Each shoulder of our posable toy robot needs a fixed ball for the arm to snap onto. It is carried by a beam 9.8 mm thick that ends in a cross-shaped hole right through, made for axles 5.0 mm over ribs 1.8 mm thick. A child pushes the piece in by hand, and it must not turn there.

From the beam's outer face, the ball's centre is 6.2 mm out. The arm's socket is made of ABS and is sized for a 10 mm ball. It grips from two sides with about 42 N each, reaches as far as 5 mm to either side of the ball's centre, and must hold a pose by friction against 0.09 N m. If the arm is wrenched, the socket lets go at about 0.42 N m. Both gripping figures are estimates. 120,000 a year, indoor use.

The joint lives on friction, and that settles the material: ABS on ABS, at roughly 0.35, gives 2 × 42 × 0.35 × 5 mm = 0.15 N m. Acetal, the usual choice for axles, is far more slippery and would let a loaded arm sink.

The piece is one moulding. A stub of cross axle fills the beam's hole to its full 9.8 mm and cannot turn in it. A flange of 7.2 mm stops it at the face, and a short 5.2 mm neck joins it to the ball.

The stub's cross section is the weak place. Its section modulus is about 7.7 mm³, so a wrench of 0.42 N m gives 55 MPa, under ABS's bending strength of about 65 MPa. The margin is small and needs a test.

The ball is cut flat 4.4 mm outside its centre and cored from there, 3.6 mm wide and 6.5 mm deep. A solid 10 mm ball would sink and lose its fit. Stub and ball lie in the parting, and one core pin forms the hollow.

The part in build123d (millimetres):

```python
"""Shoulder hub. A ball on a stub of cross axle, which is pushed into the end of the shoulder beam"""

from build123d import *

PITCH = 10
CELL = 9.8  # section of a beam
HALF = CELL / 2
DRAFT = 0.6
AXLE_D, AXLE_RIB = 5, 1.8
GRIP = 0.08
COLLAR_D = 7.8
INNER_X = 50
ARM_X = INNER_X + HALF + 0.4
BALL_D = 10
BALL_FLAT = 4.4
BALL_CORE = 3.6
SHELL_Z = 10.8
LINK_Z = SHELL_Z - PITCH / 2


def discs(d, *spots):
    with BuildSketch() as sketch:
        with Locations(*(spots or [(0, 0)])):
            Circle(d / 2)
    return sketch.sketch


def cross(*spots, size=-GRIP):
    """Section of the kit's cross axle; by default the hole that grips it."""
    with BuildSketch() as sketch:
        Rectangle(2 * AXLE_D, AXLE_RIB + size)
        Rectangle(AXLE_RIB + size, 2 * AXLE_D)
        Circle((AXLE_D + size) / 2, mode=Mode.INTERSECT)
    return Sketch([Pos(*spot) * sketch.face() for spot in spots or [(0, 0)]])


def prism(sketch, start, end, draft=DRAFT):
    """Solids of a sketch between two heights; they narrow from start to end."""
    rise = Vector(0, 0, abs(end - start))
    solids = [Solid.extrude_taper(face, rise, draft) if draft else Solid.extrude(face, rise) for face in sketch.faces()]
    return [Pos(0, 0, start) * (solid if end > start else solid.mirror(Plane.XY)) for solid in solids]


def pocket(sketch, start, end, draft=DRAFT):
    add(prism(sketch, start, end, draft), mode=Mode.SUBTRACT)


def turned(points, plane=Plane.XY):
    """A half section (radius, height), revolved about the plane's normal."""
    return plane * Solid.revolve(Face(Wire.make_polygon([(r, 0, z) for r, z in points])), 360, Axis.Z)


PIN_AXIS = Plane(origin=(0, 0, 0), x_dir=(0, 0, 1), z_dir=(1, 0, 0))


def axle(length):
    with BuildPart() as part:
        extrude(Plane.YZ * cross(size=0), length / 2, both=True)
        tip, r = length / 2, AXLE_D / 2
        add(turned([(0, -tip), (r - 0.5, -tip), (r + 0.2, 0.7 - tip), (r + 0.2, tip - 0.7), (r - 0.5, tip), (0, tip)], PIN_AXIS), mode=Mode.INTERSECT)
    return part.part


def ball(*cores):
    """A ball about the origin, flat and cored out at its poles; each core is (side, depth)."""
    with BuildPart() as part:
        Sphere(BALL_D / 2)
        for side, depth in cores:
            pocket(discs(BALL_D), side * BALL_FLAT, side * BALL_D, 0)
            pocket(discs(BALL_CORE), side * BALL_FLAT, side * (BALL_FLAT - depth))
    return part.part


HUB_BALL = ARM_X + LINK_Z - INNER_X - HALF  # from the beam's face

with BuildPart() as part:
    add(Pos(1 - HALF, 0) * axle(CELL + 2))
    add(turned([(0, 0), (COLLAR_D / 2 - 0.3, 0), (COLLAR_D / 2 - 0.3, 0.7), (AXLE_D / 2 + 0.1, 0.9), (AXLE_D / 2 + 0.1, 2.6), (0, 2.6)], PIN_AXIS))
    add(PIN_AXIS * Pos(0, 0, HUB_BALL) * ball((1, 6.5)))

result = part.part
```
